Hot R134a vapour goes from a compressor to the condenser through this line. The compressor shakes on rubber mounts, while the condenser is fixed. Datum: the mouth of the compressor's stub, in mm, with x to the right, y forward and z up.
- Both sockets face right, have a 6.2 mm bore and are brazed 6 mm deep. The compressor's mouth is at 0, 0, 0 and the condenser's at 0, 218, 68.5.
- On the way it passes a sheet-metal shroud at y 170 to 171.5, through an opening from x 10 outward, z 61.5 to 75.5. A flange of the condenser's end plate lies on the shroud's front, at y 171.5 to 172.5, and covers the opening up to x 12.
- The compressor's shell reaches x -15, and the cabinet's side is at x 30.
- A coil of thin tube lies below, at x -22 to 17, y 56 to 92, with its top at z -71.5.
- Pressure: 20.7 bar.
- The shaking must not crack the joints.
- 1,500 are needed a year.

A short, direct tube would pass the compressor's shaking straight into two brazed joints. The line therefore makes a detour. It runs forward, drops 50 mm, runs forward again and only then climbs to the condenser's height. The dip adds 100 mm of upright tube, and legs in all three directions let the line give whichever way the compressor moves. How well it does so has to be tested.

It is copper, CNC-bent from one length of about 410 mm, so the only joints are at its ends. The tube is 6 x 0.8 mm and fits the sockets with 0.1 mm all round for braze. At 20.7 bar the wall sees 2.07 x 4.4 / 1.6 = 5.7 MPa.

All six bends have a radius of 12 mm, two diameters, and at least 16 mm of straight tube between them for the bender's clamp. The dip stays 18.5 mm above the coil.

The long run lies 20 mm outside the sockets. At 16 mm it would pass only 1 mm from the edge of the condenser's end plate, which can wear through the copper as the line shakes. At 20 mm there are 5 mm to the edge and 7 mm to the cabinet's side.

CAD program (CadQuery, mm):

```python
"""Discharge line. Corners are given in the whole product's coordinates; the solid's origin is the tube's end in the compressor's socket, 6 mm left of the brief's datum."""

import cadquery as cq

ROWS = 8
ROW_PITCH = 25
CONDENSER_Y = 433
CONDENSER_Z = 121
ROW_Z = [CONDENSER_Z + ROW_PITCH * (i - (ROWS - 1) / 2) for i in range(ROWS)]
MOUTH_X, LAP, LINE_X = 88, 6, 108  # mouths of both sockets, depth of the brazed joints, the line's long run, clear of the end plate's edge
DISCHARGE_STUB = (MOUTH_X, 215, 140)
SOCKET_X = MOUTH_X - LAP
DISCHARGE = ([(SOCKET_X, *DISCHARGE_STUB[1:]), (LINE_X, *DISCHARGE_STUB[1:]), (LINE_X, 260, DISCHARGE_STUB[2]), (LINE_X, 260, 90), (LINE_X, 300, 90),
              (LINE_X, 300, ROW_Z[-1]), (LINE_X, CONDENSER_Y, ROW_Z[-1]), (SOCKET_X, CONDENSER_Y, ROW_Z[-1])], 6, 0.8, 12)


def bent(corners, d, thickness, r):
    """A bent tube with its origin at its first end."""
    points = [cq.Vector(*p) - cq.Vector(*corners[0]) for p in corners]
    edges = []
    at = points[0]
    for a, b, c in zip(points, points[1:], points[2:]):
        u, v = (b - a).normalized(), (c - b).normalized()
        setback = r * (u - v).Length / (u + v).Length
        start, end = b - u * setback, b + v * setback
        if (start - at).Length > 0.01:
            edges.append(cq.Edge.makeLine(at, start))
        edges.append(cq.Edge.makeTangentArc(start, u, end))
        at = end
    edges.append(cq.Edge.makeLine(at, points[-1]))
    path = cq.Wire.assembleEdges(edges)
    return (
        cq.Workplane(cq.Plane(origin=(0, 0, 0), normal=points[1].toTuple()))
        .circle(d / 2)
        .circle(d / 2 - thickness)
        .sweep(path)
    )


result = bent(*DISCHARGE)
```
